Two of these pins stand on the outer plate of a derailleur's chain cage and end its swing in either direction. That makes one million a year.

Heights are from the plate's outer face.

- Plate 1.5 mm thick. The chain runs behind it, so the back must be flush.
- First pin, 25 mm from the pivot: it comes to rest against a lug of the derailleur's body. The lug's lower edge is at 1.8, and the cage's spring presses the pin on it with 0.3 N m. With the chain off, the cage snaps back onto it.
- Second pin, 11.2 mm from the pivot: it runs in a notch whose roof is at 6.5, and meets the notch's end between 3.5 and the roof. At worst a chain snatch of 20 N, 79 mm from the pivot, lands on it.
- One design must serve both places.
- Exposed to mud and salt.

At the second place, a snatch gives 20 × 79 = 1.6 N m, and at 11.2 mm radius that is about 140 N, even if the spring takes none of it. The force acts some 4.7 mm above the plate, so a 4 mm pin sees about 105 MPa at its root. C10C bears that and is soft enough to rivet.

The snap onto the first pin is the harder blow. Over the 170° from the other stop, the spring's torque falls from 1.8 to 0.3 N m and gives the cage about 3 J. Even if pin, plate and lug gave way by 1 mm together, stopping it would take some 3000 N on average. With the force at the lug's edge, 1.8 mm above the plate, 1000 N already brings the pin's root to about 290 MPa, near the yield of C10C. So the pin as drawn is not shown to stand a full snap, and may bend. Before the tools are made, let the cage go from the far end on trial pieces, many times over. If the pin leans or its rivet works loose, shank and neck must be thicker, and the notch and the plate's holes wider to suit. The second pin clears the coil of the cage's spring by only 0.4 mm, so it must then also stand further from the pivot, by half of what the shank gains.

The pin is 6 mm high. That leaves 0.5 mm under the notch's roof and laps the first pin's lug by about 4 mm. Its top edge is rounded by 0.5 mm.

A foot of 6.2 mm, 1 mm high, spreads the bending over the plate and stays 0.8 mm under the lug's edge. Behind it a 4 mm neck passes through the plate and is riveted into a countersink, 0.8 mm deep, so the back is flush.

The pins are cold-headed from 4 mm wire and zinc plated.

CAD program (CadQuery, mm):

```python
"""Stop pin."""

import cadquery as cq

PLATE_T = 1.5
STOP_PIN_D, STOP_PIN_H, STOP_PIN_FOOT, STOP_PIN_NECK, SINK = 4, 6, (6.2, 1), 4, 0.8


def sunk_tail(d):
    """A neck through the outer plate, riveted flush so that the chain passes it."""
    return (
        cq.Workplane("XZ")
        .polyline([(0, 0), (d / 2, 0), (d / 2, SINK - PLATE_T), (d / 2 + SINK, -PLATE_T), (0, -PLATE_T)])
        .close()
        .revolve(360, (0, 0, 0), (0, 1, 0))
    )


pin = (
    cq.Workplane("XY")
    .circle(STOP_PIN_D / 2)
    .extrude(STOP_PIN_H)
    .faces(">Z")
    .edges()
    .fillet(0.5)
)
foot = cq.Workplane("XY").circle(STOP_PIN_FOOT[0] / 2).extrude(STOP_PIN_FOOT[1])

result = pin.union(foot).union(sunk_tail(STOP_PIN_NECK))
```
